- The main link of a robot arm, between the shoulder and elbow joints.
- At each end stands an aluminium flange with a shoulder 85 mm across; the two shoulders are 275 mm apart. From each, a sleeve 79.8 mm in diameter reaches 24 mm into the link, to be glued with a gap of 0.1 mm all round.
- Each sleeve also takes two 3 mm grooved pins, 10 and 17 mm from its shoulder. All four pins lie on one line along the link and set the elbow's axis parallel to the shoulder's. They also carry the earth across the glue.
- Load: 150 Nm at peak, in bending or in twist. Steady bending is about 100 Nm.
- Wires run inside; customers tie a hose round the outside.
- Light weight matters, as the shoulder lifts it. 3,000 a year.

A round section suits a load that comes as bending in any direction or as twist, and it gives hose ties a smooth seat. Drawn 6063-T6 tube, 85 mm outside with a 3 mm wall, comes close to finished. It is sawn, then faced to 275 mm.

Drawn tube isn't true enough inside for a 0.1 mm glue gap. Both ends are therefore bored from 79 to 80 mm, 25 mm deep, which leaves 1 mm beyond the sleeve. The wall there is 2.5 mm, and 150 Nm / 13,000 mm³ gives 12 MPa, so strength is ample. Stiffness is what the section is for: a steady 100 Nm along the whole tube bends it by 0.0006 rad. It weighs about 0.56 kg.

The four 3 mm pin holes are drilled in one jig, because any twist between the ends would tilt the elbow's axis. Anodising protects the surface. It also insulates, so the pin holes are drilled after it: the pins need bare metal there to carry the earth.

The part in CadQuery (millimetres):

```python
"""Upper tube."""

import cadquery as cq

UPPER_ARM = 425
LARGE_PORT = 63
UPPER_TUBE = 85
UPPER_WALL = 3
SLEEVE = 24
UPPER_BORE = 80
TUBE_NECK = 12
FITTING_PIN = 3
UPPER_PINS = (180, 10), (180, 17)  # they set the elbow's axis parallel to the shoulder's
UPPER_LENGTH = UPPER_ARM - 2 * (LARGE_PORT + TUBE_NECK)
CHAMFER = 0.3

outside = UPPER_TUBE
wall = UPPER_WALL
bore = UPPER_BORE
length = UPPER_LENGTH
seat, inside, depth = bore / 2, outside / 2 - wall, SLEEVE + 1

tube = (
    cq.Workplane("XZ")
    .polyline([
        (seat + CHAMFER, 0), (outside / 2, 0), (outside / 2, length), (seat + CHAMFER, length),
        (seat, length - CHAMFER), (seat, length - depth), (inside, length - depth),
        (inside, depth), (seat, depth), (seat, CHAMFER),
    ])
    .close()
    .revolve(360, (0, 0), (0, 1))
)

pins = cq.Workplane("XY")
for angle, distance in UPPER_PINS:
    pins = pins.add(
        cq.Workplane("YZ", origin=(outside / 2 - 2 * wall, 0, 0))
        .pushPoints([(0, distance), (0, length - distance)])
        .circle(FITTING_PIN / 2)
        .extrude(2 * wall)
        .rotate((0, 0, 0), (0, 0, 1), angle)
    )

result = tube
for pin in pins.vals():
    result = result.cut(cq.Workplane(obj=pin))
```
